Small parts, 13 to 19 mm across, drop off a belt's end in front of a steel wall. This part closes the space beside the fall; one goes at each end of the wall. Datum: the wall's inner face and the deck; "back" is toward the belt.

- The wall is upright from 51 to 254 mm above the deck. Below that it flares forward and meets the deck 96 mm out. It is 1.9 mm painted steel.
- At one end stands the conveyor's side plate, which ends 35 mm back. Its lower edge falls from 123 mm high there to the deck at 197 mm back.
- That plate has three M6 threads, 47 mm back, at 139, 181 and 228 mm up.
- Inside, a sloping floor carries the parts away; they don't touch the deck beside the side plate. The floor starts there, 133 mm above the deck, and falls at 38° along the wall; about half-way it passes down through an opening in the deck.
- Loads are light knocks. 50 a year.

The cheek only follows its neighbours, so it is a flat laser-cut blank of 1.9 mm DC01, welded to the wall and painted with it.

- Its front edge follows the wall: upright from 254 down to 51 mm, then out along the flare to 96 mm at the deck.
- At the top it reaches 60 mm back and so overlaps the side plate by 25 mm. Three 6.6 mm holes on the 47 mm line hold the chute to the conveyor.
- Below 122 mm the side plate's edge slopes away. The cheek widens with it to 147 mm back and covers most of that edge.
- From there its lower edge runs down to the deck at the front. The triangle left open lies under the sloping floor, where no parts go.

The same blank serves both ends; the holes are unused at the free one. There the triangle lies above the floor, so a bouncing part might escape: to be tested.

Edges as sharp as the laser leaves them, and pointed back corners, can cut a hand that clears the chute; the lower corner would be a 56° point, and at the free end nothing covers it. So the two back corners are rounded to 3 mm and the outline is broken by 0.3 mm on both faces, ahead of welding and paint.

CAD program (CadQuery, mm):

```python
"""Chute cheek. In the elevation, from the front wall's inside and the deck."""

import math
import cadquery as cq

SHEET = 1.9
HEAVY = 15.88
CLEAR = {3: 3.4, 4: 4.5, 5: 5.5, 6: 6.6, 8: 9, 10: 11}
EDGE_BREAK = 0.3
TABLE_TOP = 748
DECK = TABLE_TOP + HEAVY
PICK_TAIL = (-232, 613, 975)
CHUTE_X = -150
CHUTE_TOP = 1018
CHUTE_KNEE = 815
CHUTE_FLARE = 62

CHUTE_SCREWS = [(-35, n) for n in (17, -30, -72)]
CHUTE_H = CHUTE_TOP - DECK
KNEE_H = CHUTE_KNEE - DECK
CHUTE_BACK = 150
BACK_ROUND = 3  # on the two back corners, which a hand meets
FLARE_RUN = KNEE_H * math.tan(math.radians(CHUTE_FLARE))

holes = [(PICK_TAIL[0] - s - CHUTE_X, PICK_TAIL[2] + n - DECK) for s, n in CHUTE_SCREWS]

result = (
    cq.Workplane("XY")
    .polyline([(0, CHUTE_H), (-60, CHUTE_H), (-60, 122), (-CHUTE_BACK, KNEE_H), (10, 0), (FLARE_RUN, 0), (0, KNEE_H)])
    .close()
    .extrude(SHEET)
    .edges("|Z")
    .edges("<X or >(-1,1,0)")
    .fillet(BACK_ROUND)
    .faces("|Z")
    .edges()
    .chamfer(EDGE_BREAK)
    .copyWorkplane(cq.Workplane("XY", origin=(0, 0, SHEET)))
    .pushPoints(holes)
    .hole(CLEAR[6])
)
```
